- Lower half of the controller housing on a small robot's back. Datum: the housing's centre, on the face of the carrying plate at its screws, z outward. Away from the screws the plate stands 0.4 mm higher. Under the housing, the heads of eight other screws stand up to z = 1.6.
- Mounting: four M2 x 10 screws into captive nuts behind the plate, at x = ±26.7, y = 23.5 and -15.5. They need 5 mm of length below z = 0.
- Circuit board: 104 x 54 x 1.6 mm, underside at z = 19.4, with holes at x = ±47.5, y = ±22.5.
- A lid, 108 x 58 mm outside, meets the base at z = 21. Its 2 mm thread-forming screws pass the board's holes and reach 4 mm below it.
- Keys lie along y = -15, from x = -24 to 24; plugs go in near both ends. Thumbs press with about 20 N.
- Indoor use, occasional falls. 3,000 a year.

The board must stay flat under thumbs, and the mounting screws must be reachable before it goes in. An open tray does both. PC-ABS suits the falls, and injection moulding forms all the posts in one shot.

The outline matches the lid, with 1.6 mm walls, which leaves about 0.4 mm round the board. The floor's outside is at z = 2, which clears the heads on the plate by 0.4 mm, and four feet bridge the 2 mm to the plate. Inside, the screw heads seat at z = 5, so a 10 mm screw reaches the required 5 mm past the plate's face.

Four corner posts carry the board. Their 1.7 mm holes are 6 mm deep, so the lid's screws clamp lid, board and base together. Eight slimmer posts stand near the keys and plugs. They are 3 mm across at the foot and about 2.4 mm at the top, where 20 N on one gives some 4 MPa.

Walls and board posts have 1° of draft, and the back edges are rounded by 1.5 mm.

The model, in build123d:

```python
"""Controller base."""

from build123d import *

DRAFT = 1
CUT = Mode.SUBTRACT
CLEAR_D = 2.2
PILOT_D = 1.7
NEAR = -9.7
FAR = 35.3
CASE_TOP = 13.5
CASE_BACK = -15.5
CASE_MID = (CASE_TOP + CASE_BACK) / 2
LUG_X = (NEAR + 3, FAR - 3)
LUG_Y = 9


def level(z):
    return Plane.XY.offset(z)


def corners(x, y):
    return [(sx * x, sy * y) for sx in (1, -1) for sy in (1, -1)]


def bore(points, d, z0, z1, taper=0, on=Plane.XY):
    """Cuts round holes in the part being built, from z0 to z1 above a plane."""
    post(points, d, z0, z1, taper, on, CUT)


def post(points, d, z0, z1, taper=0, on=Plane.XY, mode=Mode.ADD):
    """Adds round bosses to the part being built, d across at z0."""
    with BuildSketch(on.offset(z0)) as rounds:
        with Locations(*points):
            Circle(d / 2)
    extrude(rounds.sketch, z1 - z0, taper=taper, mode=mode)


def rounded_block(length, width, radius, z0, z1, mode=Mode.ADD):
    """Adds a drafted block to the part being built, or cuts one from it; it has its sizes at z0."""
    with BuildSketch(level(z0)) as outline:
        RectangleRounded(length, width, radius)
    return extrude(outline.sketch, z1 - z0, taper=DRAFT, mode=mode)


SHOULDER_X, SHOULDER_Z = 36.7, 36.8  # a shoulder servo behind the plate, across and up from the middle of the robot's waist axis; the mounting screws' places follow from it
SHOULDER_SCREWS = [(SHOULDER_X + CASE_MID + row * LUG_Y, SHOULDER_Z - x) for row in (1, -1) for x in LUG_X]
SHELL = 1.6
CONTROL_L, CONTROL_H, CONTROL_R, CONTROL_Z = 108, 58, 5, 20  # the last is how high the housing's middle, y = 0 in this part, lies above the waist axis
CONTROL_FOOT = 2
CONTROL_SEAM = 21
CONTROL_MOUNTS = [(s * x, y - CONTROL_Z) for s in (1, -1) for x, y in SHOULDER_SCREWS[2:]]
MOUNT_SEAT, LID_SCREWS, BOARD_T = CONTROL_FOOT + 3, corners(47.5, 22.5), 1.6

floor, board = CONTROL_FOOT + SHELL, CONTROL_SEAM - BOARD_T
with BuildPart() as base:
    rounded_block(CONTROL_L, CONTROL_H, CONTROL_R, CONTROL_SEAM, CONTROL_FOOT)
    fillet(base.faces().sort_by(Axis.Z)[0].edges(), 1.5)
    rounded_block(CONTROL_L - 2 * SHELL, CONTROL_H - 2 * SHELL, CONTROL_R - SHELL, CONTROL_SEAM, floor, CUT)
    post(CONTROL_MOUNTS, 5, CONTROL_FOOT, 0, DRAFT)
    post(CONTROL_MOUNTS, 5, floor, MOUNT_SEAT)
    post(LID_SCREWS, 5.4, floor, board, DRAFT)
    post([(x, y) for x in (-41.5, -14.4, 14.4, 41.5) for y in (-19.5, 3)], 3, floor, board, DRAFT)  # under keys and sockets
    bore(CONTROL_MOUNTS, CLEAR_D + 0.15, 0, MOUNT_SEAT, DRAFT * 0.6)
    bore(LID_SCREWS, PILOT_D, board, board - 6, DRAFT * 0.6)

result = base.part
```
